A miniature camera head weighs about 30 mg and rides on two thin rods. This piece ties the rods to the crank that pans them.

Datum: centre of the crank's tenon, at its shoulder; x outward along the tenon, y to the rear, z up.
- Tenon: 0.18 mm thick along y, 1.0 mm tall, 0.2 mm long. Its shoulder is as thick, and 1.8 mm tall.
- Rods: carbon, 0.3 mm in diameter, parallel to y at z = ±1.45 mm. They run 4.3 mm forward from y = 0.23 mm.
- The head's weight acts about 4.5 mm ahead.
- The rods must lie parallel and at equal depth without a precision jig, and are then fixed with drops of epoxy.
- It swings 30° each way, so mass counts.

Quantity: ten a year.

A round rod on a flat face rolls before the glue sets. Here each rod drops onto the two edges of a slot 0.2 mm wide, sinks in by 0.04 mm, and lines itself up. The slot's closed end, at y = 0.23, is the stop that sets how far the camera stands out.

Each slot supports 1.08 mm of rod. That is longer than the bar is wide (0.9 mm), so ears carry the slots 0.4 mm further forward. Rails of 0.22 mm remain on both sides of each slot for the epoxy to grip.

The tenon goes through a mortise of 0.28 × 1.1 mm, with 0.05 mm of play all round. The shoulder keeps the bar from leaning sideways, but it is only 0.18 mm thick, and the play lets the bar turn by up to 5.8° in its own plane, which moves the head about 0.45 mm up or down. So hold the rods level and straight ahead, by eye against a square, until the glue has set.

Phenolic laminate of 0.1 mm keeps the swinging mass low. The laser cuts both slots and the mortise in one setting, so the rods' spacing needs no adjustment.

CAD program (CadQuery, mm):

```python
"""Crank bar, drawn flat. X is the brief's y less 3.597 mm, Y is its z, and Z (the thickness) is its x."""

import cadquery as cq

SHEET = 0.1
FILM = 0.006
PLAY = 0.05  # on each side of the crank's tenon
PAN_Y = -3.7
BOND = 0.01  # glue line between the crank and the hinge film on each of its faces
CRANK_T = 0.18
FILM_SEAT = FILM / 2 + BOND  # from the middle of a hinge film to the crank's face
LINK_Y = PAN_Y + CRANK_T + 2 * FILM_SEAT
HINGE_H = 3.2
TENON_H = 1.0
ROD_SPAN = 2.9
BAR_W, BAR_Y = 0.9, (PAN_Y + LINK_Y) / 2
ROD_SEAT_L, GROOVE_W, GROOVE_RAIL = 1.3, 0.2, 0.22  # each rod lies on the two edges of a slot in the crank bar, and stops at its end
ROD_REAR = BAR_Y + BAR_W / 2 - GROOVE_RAIL

rear = BAR_Y + BAR_W / 2
groove_l = ROD_SEAT_L - GROOVE_RAIL
seats = [(rear - ROD_SEAT_L / 2, z) for z in (-ROD_SPAN / 2, ROD_SPAN / 2)]
grooves = [(ROD_REAR - groove_l / 2, z) for z in (-ROD_SPAN / 2, ROD_SPAN / 2)]

result = (
    cq.Workplane("XY")
    .moveTo(BAR_Y, 0)
    .rect(BAR_W, HINGE_H)
    .extrude(SHEET)
    .pushPoints(seats)
    .rect(ROD_SEAT_L, GROOVE_W + 2 * GROOVE_RAIL)
    .extrude(SHEET)
    .pushPoints(grooves)
    .rect(groove_l, GROOVE_W)
    .cutBlind(SHEET)
    # mortise
    .pushPoints([(BAR_Y, 0)])
    .rect(CRANK_T + 2 * PLAY, TENON_H + 2 * PLAY)
    .cutBlind(SHEET)
)
```
